- Stiff back of a plain fingertip on a soft robotic hand; it backs the soft pad and ties it to the last joint.
- Datum: end of the last joint z = 0; y = 0 on the gripping face, x = 0 in mid-finger.
- Joint: 21 × 16 mm section with 5 mm back corners. Between it and this part lies 0.6 mm of silicone. Two pegs at x ±7, y 2.1 are 2 mm across and reach z 1.8.
- A mesh 19 mm wide laps onto the front edge as far as z 2 and pulls with up to 11 N.
- Pad: silicone cast onto this part, at least 5 mm deep on the gripping side.
- Load: 0.1 kg on the pad, near z 10.
- The fingertip ends below z 23.
- 15 a year, 15 to 30 °C.

A flat face at y = 6 divides the fingertip. In front of it the pad gets 6 mm, and behind it the frame is solid, which makes it stiff without ribs. Its back continues the joint's outline and closes in a dome at z 20.5.

At the foot, a plate 19 mm wide and 1.4 mm thick reaches forward to the gripping face. It holds the two 2.2 mm peg sockets and gives the mesh 19 × 1.4 = 27 square mm of plastic to bond to.

Glue alone should not hold the pad. Two 2 mm holes run at 45 degrees from the end face to the flat face, and a third passes through the plate. Silicone fills them and joins the pad to the film at the joint.

The frame is PLA, printed upright on its plate, solid and in 0.1 mm layers.

CAD program (CadQuery, mm):

```python
"""Nail frame."""

import math
import cadquery as cq

FINGER_W, FINGER_D, BACK_R, FRONT_R, SKIN_T = 21, 16, 5, 0.6, 1
BONE_W = FINGER_W - 2 * SKIN_T
TIP_L = 20.5
FILM_T = 0.6  # silicone between the joint and this part: a film of the pad, cast on the primed frame and keyed through it
FRONT_KEY_Y = 2.6
PEG_X = 7
PEG_Y = 2.1
PEG_D = 2
PEG_PLAY = 0.2
PEGS = [(-PEG_X, PEG_Y), (PEG_X, PEG_Y)]
NAIL_Y, NAIL_PLATE, NAIL_BACK, NAIL_R, PAD_R, DOME_Z, APEX_Y = 6, 2, 15.5, 8, 2.5, 11.5, 6
NAIL_KEY_D, NAIL_KEY_X, NAIL_KEY_Y, NAIL_KEY_LEAN = 2, 7, 8.5, 45


def rounded_section(z, half, front, back, front_r, back_r):
    return (
        cq.Sketch()
        .rect(2 * half, back - front)
        .vertices("<Y").fillet(front_r)
        .reset()
        .vertices(">Y").fillet(back_r)
        .reset()
        .moved(cq.Location((0, (front + back) / 2, z)))
    )


def dome(foot, waist, top):
    """A digit's end: it runs from the section foot to the section waist and closes at the height top."""
    z, half, front, back, *radii = waist
    sections = []
    for angle in (0, 12, 24, 36, 48, 60, 72, 83):
        rise, size = math.sin(math.radians(angle)), math.cos(math.radians(angle))
        blend, round_r = rise ** 2, 0.45 * (back - front)
        sections.append(rounded_section(z + (top - z) * rise, half * size, APEX_Y + (front - APEX_Y) * size, APEX_Y + (back - APEX_Y) * size,
                                        *((r + (round_r - r) * blend) * size for r in radii)))
    end = cq.Workplane("XY").placeSketch(*sections).loft()
    base = cq.Workplane("XY").placeSketch(rounded_section(*foot), sections[0]).loft(ruled=True)
    return end.union(base)


def nail_keys():
    """Holes through the nail frame that lock the silicone to it."""
    return (
        cq.Workplane("XY", origin=(0, NAIL_KEY_Y, FILM_T))
        .transformed(rotate=(NAIL_KEY_LEAN, 0, 0))
        .pushPoints([(-NAIL_KEY_X, 0), (NAIL_KEY_X, 0)])
        .circle(NAIL_KEY_D / 2)
        .extrude(NAIL_KEY_Y, both=True)
    )


form = dome((0, FINGER_W / 2, 0, FINGER_D, FRONT_R, BACK_R), (DOME_Z, FINGER_W / 2, 0, NAIL_BACK, PAD_R, NAIL_R), TIP_L)

# The nail: the form behind NAIL_Y and above the film
behind = cq.Workplane("XY", origin=(0, NAIL_Y, FILM_T)).box(2 * FINGER_W, FINGER_D, TIP_L, centered=(True, False, False))
nail = form.intersect(behind).cut(nail_keys())

# The end plate, with its peg sockets and front key
plate = (
    cq.Workplane("XY", origin=(0, 0, FILM_T))
    .moveTo(0, NAIL_Y / 2)
    .rect(BONE_W, NAIL_Y)
    .pushPoints(PEGS)
    .circle((PEG_D + PEG_PLAY) / 2)
    .moveTo(0, FRONT_KEY_Y)
    .circle(NAIL_KEY_D / 2)
    .extrude(NAIL_PLATE - FILM_T)
)

result = nail.union(plate)
```
